- Carries the rating data of a 7.5 kW electric motor, readable for the motor's whole life.
- Sits on the flat tips of the motor's aluminium cooling fins. The fins run along the motor at a 15 mm pitch, with gaps of about 12 mm.
- Held by two grooved pins of 3 mm with round heads of 5.2 mm. Their holes lie 116 mm apart along one fin, and the plate is centred on them.
- The pins are 6 mm long under the head and need at least 4 mm in the fin.
- No load but handling. Dust, hosing and warm air along the fins.
- 3,000 a year.

The plate only has to stay flat, legible and free of rust. Aluminium sheet does that, and on aluminium fins it sets up no corrosion pair.

It is 136 x 66 mm. The length leaves 10 mm from each pin's centre to the end, and the height rests on five fins, so no edge hangs far out. At 1 mm thick it spans the 12 mm gaps without denting under a thumb, and leaves 5 mm of each pin in the fin.

The holes are 3.4 mm: free on a 3 mm pin, and well covered by its 5.2 mm head. The corners have a 4 mm radius so that they don't catch a sleeve or a cleaning rag.

The outline and both holes are cut by laser in one setting, which needs no tool at this number. Tumbling then takes off the sharp edges.

A blank plate would carry no rating data, so the data is engraved by laser, about 0.1 mm deep: after tumbling, which would blur it, and not printed, as hosing and rags wear ink away. The letters are 3 mm high and stay between the pins' heads, which would cover them.

Each plate gets 7.5 kW, 400 V, 965 rpm and the motor's other ratings, and its own serial number. As that number changes from plate to plate, the text goes into the laser's file, and the program draws the plate without it.

The part in build123d (millimetres):

```python
"""Motor plate."""

from build123d import *

MOTOR_PLATE = (136, 66, 116)
PLATE_T, PLATE_R, PLATE_HOLE = 1, 4, 3.4


def rounded(length, width, radius):
    with BuildSketch() as outline:
        RectangleRounded(length, width, radius)
    return outline.sketch


def flat_piece(outline, holes, thickness):
    """Cut from sheet: holes are (diameter, places)."""
    with BuildPart() as piece:
        with BuildSketch():
            add(outline)
            for d, places in holes:
                with Locations(*places):
                    Circle(d / 2, mode=Mode.SUBTRACT)
        extrude(amount=thickness)
    return piece.part


def rating_plate(length, width, pins):
    """The rating data is engraved by laser after tumbling, 0.1 deep, from the laser's own file."""
    return flat_piece(rounded(length, width, PLATE_R), [(PLATE_HOLE, [(-pins / 2, 0), (pins / 2, 0)])], PLATE_T)


result = rating_plate(*MOTOR_PLATE)
```
